One motor of a stone polisher turns two spindles, through two V-ribbed belts with eight ribs at 3.56 mm pitch. Below the motor's mounting face stands a shaft of 38 mm, 80 mm long, with a 10 mm key and a shoulder level with the face; its end is tapped M12. The belts run 54 and 87 mm below that face, to pulleys of 250 mm that must turn at half the motor's 1,440 rpm. The motor gives 50 N m, and 110 at starting. It is lowered with its pulley in place through a 230 mm opening. Yearly need: 160.

Half speed from 250 mm pulleys asks for 125 mm here, which passes the 230 mm opening. The belt then pulls with 50 / 0.0625 = 800 N.

Both groove sets are cut in one rim 65 mm high, with their middles 33 mm apart. The lower belt runs 87 mm down, beyond the end of the shaft, so the pulley is 103 mm long and hangs 23 mm past it. A hub of 70 mm reaches up to the shaft's shoulder. A washer and screw at the lower end pull it tight.

The key bears on 3 × 60 mm of hub: 15 MPa running and 32 MPa at starting, which cast iron takes well. For 160 a year a simple sand-cast blank saves turning the hub down from 125 mm. It is then turned, grooved and broached.

The part in CadQuery (millimetres):

```python
"""Motor pulley. z = 0 is its lower end, 103 mm below the motor's mounting face; z points up to the motor."""

import math
import cadquery as cq

KEYS = {28: (8, 7, 4), 38: (10, 8, 5), 45: (14, 9, 5.5), 48: (14, 9, 5.5)}  # DIN 6885: width, height, depth in the shaft
HOOD_TOP = 1845
MOTOR_SHAFT = 38
SMALL_PULLEY = 125
PULLEY_Z = 1738
PULLEY_HUB = 73
PULLEY_BOSS = 4
GROOVES = 8
GROOVE_PITCH = 3.56
GROOVE_ANGLE = 40
GROOVE_DEPTH = 3.2
GROOVE_FLOOR = 0.8
RIM_W = 32
MOTOR_PULLEY_L = HOOD_TOP - PULLEY_Z - PULLEY_BOSS
BELT_STEP = PULLEY_HUB - 2 * PULLEY_BOSS - RIM_W  # between the middles of the two groove sets


def keyway_size(shaft):
    """Width of a hub's keyway, and how far it reaches from the axis."""
    width, height, depth = KEYS[shaft]
    return width + 0.06, shaft / 2 + height - depth + 0.3


def keyway(shaft, length):
    width, reach = keyway_size(shaft)
    return cq.Workplane("XY").box(reach, width, length, centered=(False, True, False))


def belt_groove(diameter):
    """Ring that cuts one PK groove, with its middle at z = 0."""
    slope, over = math.tan(math.radians(GROOVE_ANGLE / 2)), 0.3
    floor, top = GROOVE_FLOOR / 2, GROOVE_FLOOR / 2 + (over + GROOVE_DEPTH) * slope
    r_floor, r_top = diameter / 2 - GROOVE_DEPTH, diameter / 2 + over
    return (
        cq.Workplane("XZ")
        .polyline([(r_top, -top), (r_top, top), (r_floor, floor), (r_floor, -floor)])
        .close()
        .revolve(360, (0, 0, 0), (0, 1, 0))
    )


def make_motor_pulley():
    piece = (
        cq.Workplane("XY")
        .circle(SMALL_PULLEY / 2)
        .extrude(RIM_W + BELT_STEP)
        .faces(">Z").edges().chamfer(0.5)
        .faces(">Z").workplane()
        .circle(70 / 2)
        .extrude(MOTOR_PULLEY_L - RIM_W - BELT_STEP)
        .faces(">Z").workplane()
        .hole(MOTOR_SHAFT)
        .faces("<Z or >Z").edges().chamfer(0.5)
    )
    groove = belt_groove(SMALL_PULLEY)
    for z in (0, BELT_STEP):
        for k in range(GROOVES):
            middle = z + RIM_W / 2 + (k - (GROOVES - 1) / 2) * GROOVE_PITCH
            piece = piece.cut(groove.translate((0, 0, middle)))
    return piece.cut(keyway(MOTOR_SHAFT, MOTOR_PULLEY_L))


result = make_motor_pulley()
```
